Flat space is left between an underwater vehicle's frame plate and its nose fairing. Fill it with buoyancy that works at 300 m, one piece on each side of the vehicle, 24 a year, with port and starboard alike.

Positions are from the middle one of the three M6 screw holes in the plate's lower row; x runs aft, z up.

- The fairing's inside is 30 mm out from the plate.
- 10 mm screw heads: lower row at z = 0, upper row at z = 284, front pair at x = -257.
- 13 mm screw heads: at (194, 24) and (216, 24), and at (235, 268) and (235, 294).
- Two windows in the plate: from (-215, 114) to (-95, 259), and from (-65, 44) to (200, 244).
- Hexagon posts, 20 mm over corners, at x = 295.
- A 50 mm anode at (160, 275).
- A lamp stands 2 mm proud of the plate, up to x = -150 and z = 47.
- At the lower front the fairing curves in through (-265, 116), (-204, 53) and (-127, 9).
- Flooded; the only load is the piece's own lift.

The space is a flat slot with obstacles round its edge, so one slab inside them beats a larger one full of cut-outs. It is sawn from closed-cell foam of 250 kg/m³, made for 300 m, and bonded to the plate.

The slab is 500 × 210 mm and 28 mm thick, which leaves 2 mm to the fairing for glue and scatter. It stops 10 mm short of the hexagon posts, 6 mm under the anode and 3.5 mm above the lower 13 mm heads.

A square lower front corner would run into the lamp and the curved fairing, so 100 × 100 mm is cut off it at 45°. That costs 5% of the area. What remains is 2.8 litres and lifts 2.8 × (1.025 - 0.25) = 2.2 kg. The plate's windows leave about a third of the slab's face, 320 cm², to glue; the lift of 22 N loads that by less than 0.001 N/mm².

Both faces are flat and plain, so the same slab turns over for the other side.

The part in build123d (millimetres):

```python
"""Chin foam. x runs aft and y up; the screw hole that the brief measures from lies at (385, 341)."""

from build123d import *

UP = (0, 0, 1)
DRILL_POINT = 0.3  # 118 degrees, times the diameter
CHIN_SLAB_T = 28
CHIN_SLAB = [(160, 585), (160, 475), (260, 375), (660, 375), (660, 585)]


def facing(at, way, x_dir=None):
    return Location(Plane(origin=at, x_dir=x_dir, z_dir=way))


def drill(bores):
    tools = []
    for b in bores:
        r = (b.ream or b.d) / 2
        mouth = b.tap / 2 or r
        wall = [(b.sink / 2 + 0.5, -0.5), (mouth, b.sink / 2 - mouth)] if b.sink else [(mouth, -0.5)]
        wall += [(mouth, b.tap_depth), (r, b.tap_depth)] if b.tap else []
        floor = [(r, b.depth), *([(b.d / 2, b.depth)] if b.ream else []), (0, b.depth + (0 if b.flat else DRILL_POINT * b.d))]
        half = Face(Wire.make_polygon([(u, 0, w) for u, w in [(0, -0.5), *wall, *floor]]))
        tools.append(Solid.revolve(half, 360, Axis.Z).moved(facing(b.at, b.along)))
    add(tools, mode=Mode.SUBTRACT)


def outline(points, plane=Plane.XY):
    """A polygon; a third number chamfers that corner, or rounds it if negative."""
    with BuildSketch(plane) as sketch:
        corners = [p[:2] for p in points]
        area = sum(a[0] * b[1] - a[1] * b[0] for a, b in zip(corners, corners[1:] + corners[:1]))
        Polygon(*(corners if area > 0 else corners[::-1]), align=None)
        for u, v, size in (p for p in points if len(p) > 2):
            corner = sketch.vertices().sort_by_distance((u, v))[0]
            chamfer(corner, size) if size > 0 else fillet(corner, -size)
    return sketch.sketch


sketch = outline(CHIN_SLAB)
thickness = CHIN_SLAB_T
bores = ()

with BuildPart() as piece:
    extrude(sketch, thickness, dir=UP)
    if bores:
        drill(bores)

result = piece.part
```
